- Swings out from a table's side to hold up a raised leaf, and folds away behind it. Two per table, 240 a year.
- Datum: the upright pivot axis at the fixed rail's mid-height; x runs along the folded bracket, y outward.
- Rail: 25 mm thick, three knuckles at z = -60 to -36, -12 to 12 and 36 to 60, rounded to 12 mm about the axis. The gaps between them are cut 12.5 mm back from the axis. Pin 8 mm, fixed in the rail.
- Folded: apron face at y = -12.5, a block from x = 210, the hanging leaf at y = 25.5.
- Open: a seat under the leaf, 25 mm wide, floor at z = 56, from 155.5 to 191.5 mm out.
- Load: 180 N downward, 173.5 mm out.
- The user pulls it out with the fingers of one hand while the other holds the leaf. Knees pass below.

Two knuckles 23.5 mm high fit the rail's 24 mm gaps with 0.5 mm of play. The bracket rests 0.25 mm below the rail's mid-height, so its top is drawn at 56.25 mm and lands on the seat's level.

The load pulls the upper knuckle outward and pushes the lower one inward, with 180 x 173.5 / 48 = 650 N each. Beech with the grain along the arm sees 650 / (2 x 7.9 x 23.5) = 1.8 MPa of shear behind the 8.2 mm pin hole.

At 24 mm thick it enters the seat with 1 mm to spare, and 190 mm of reach covers nearly all of it. The arm is deep at the pivot, where the moment is greatest, and curves up to about 25 mm just before its rounded tip, to clear knees.

A hollow 14 mm deep behind the lower edge takes the fingers and leaves 10 mm of wood. The piece is sawn from strip with 2 mm eased edges, then routed on end and flat.

The part in OpenSCAD (millimetres):

```openscad
// Bracket.

$fn = 96;
ARC_STEPS = 32;  // facets on each rounded corner of the outline
eps = 0.01;

KNUCKLE_T = 25;
KNUCKLE_H = 120;
FINGERS = 5;
PLAY = 0.5;
BRACKET_T = 24;
BRACKET_DROP = 4;  // it swings BRACKET_DROP under the level leaf
BRACKET_EASE = 2;
REACH = 190;
TIP_H = 22;
HEEL = 60;
THROAT = [100, 10];
PIVOT_FREE = 8.2;
// finger hollow behind the bracket's lower edge
GRIP_AT = [130, 20];
GRIP_L = 20;
GRIP_W = 40;
GRIP_DEEP = 14;
FINGER = KNUCKLE_H / FINGERS;
NOSE_R = BRACKET_T / 2;
BRACKET_GAPS = [-2 * FINGER, 0, 2 * FINGER];
BRACKET_FLOOR = KNUCKLE_T / 2 + PLAY;
BRACKET_TOP = KNUCKLE_H / 2 - BRACKET_DROP + PLAY / 2;
// corners and their radii
OGEE = [
    [HEEL, -KNUCKLE_H / 2, 45],
    [THROAT[0], THROAT[1], 60],
    [REACH, BRACKET_TOP - TIP_H, 16]
];

function unit(v) = v / norm(v);

// Points of the arc of radius r that rounds corner b between a and c.
function corner_arc(a, b, c, r) =
    let (
        u = unit(a - b),
        v = unit(c - b),
        half = acos(u * v) / 2,
        centre = b + unit(u + v) * r / sin(half),
        first = b + u * r / tan(half) - centre,
        start = atan2(first[1], first[0]),
        sweep = sign(cross(b - a, c - b)) * (180 - 2 * half)
    )
    [for (i = [0 : ARC_STEPS])
        let (t = start + sweep * i / ARC_STEPS)
        centre + r * [cos(t), sin(t)]];

// A polygon of [x, y, corner radius].
module rounded_outline(corners) {
    n = len(corners);
    points = [for (c = corners) [c[0], c[1]]];
    polygon([
        for (i = [0 : n - 1])
            let (r = corners[i][2])
            each r > 0
                ? corner_arc(points[(i + n - 1) % n], points[i], points[(i + 1) % n], r)
                : [points[i]]
    ]);
}

module bracket_outline() {
    rounded_outline(concat(
        [[-NOSE_R, BRACKET_TOP, 0], [-NOSE_R, -KNUCKLE_H / 2, 0]],
        OGEE,
        [[REACH, BRACKET_TOP, 0]]
    ));
}

module side() {
    rotate([90, 0, 0])
        linear_extrude(2 * BRACKET_T, center = true)
            bracket_outline();
}

module plan() {
    linear_extrude(KNUCKLE_H, center = true) {
        circle(r = NOSE_R);
        translate([0, -NOSE_R])
            square([REACH, 2 * NOSE_R]);
    }
}

module gaps() {
    cube([2 * BRACKET_FLOOR, BRACKET_T + 2 * eps, FINGER + PLAY], center = true);
}

module pivot() {
    cylinder(d = PIVOT_FREE, h = 2 * KNUCKLE_H, center = true);
}

module grip() {
    translate([GRIP_AT[0], GRIP_DEEP - BRACKET_T / 2, GRIP_AT[1]])
        rotate([90, 0, 0])
            linear_extrude(GRIP_DEEP + eps)
                hull()
                    for (x = [-GRIP_L / 2, GRIP_L / 2])
                        translate([x, 0])
                            circle(d = GRIP_W);
}

// Bar along X with its long edges eased.
module eased_bar() {
    translate([-NOSE_R, 0, 0])
        rotate([90, 0, 90])
            linear_extrude(NOSE_R + REACH)
                offset(r = BRACKET_EASE)
                    offset(delta = -BRACKET_EASE)
                        translate([-BRACKET_T / 2, -KNUCKLE_H / 2])
                            square([BRACKET_T, BRACKET_TOP + KNUCKLE_H / 2]);
}

module bracket() {
    difference() {
        intersection() {
            eased_bar();
            side();
            plan();
        }
        for (z = BRACKET_GAPS)
            translate([0, 0, z])
                gaps();
        pivot();
        grip();
    }
}

bracket();
```
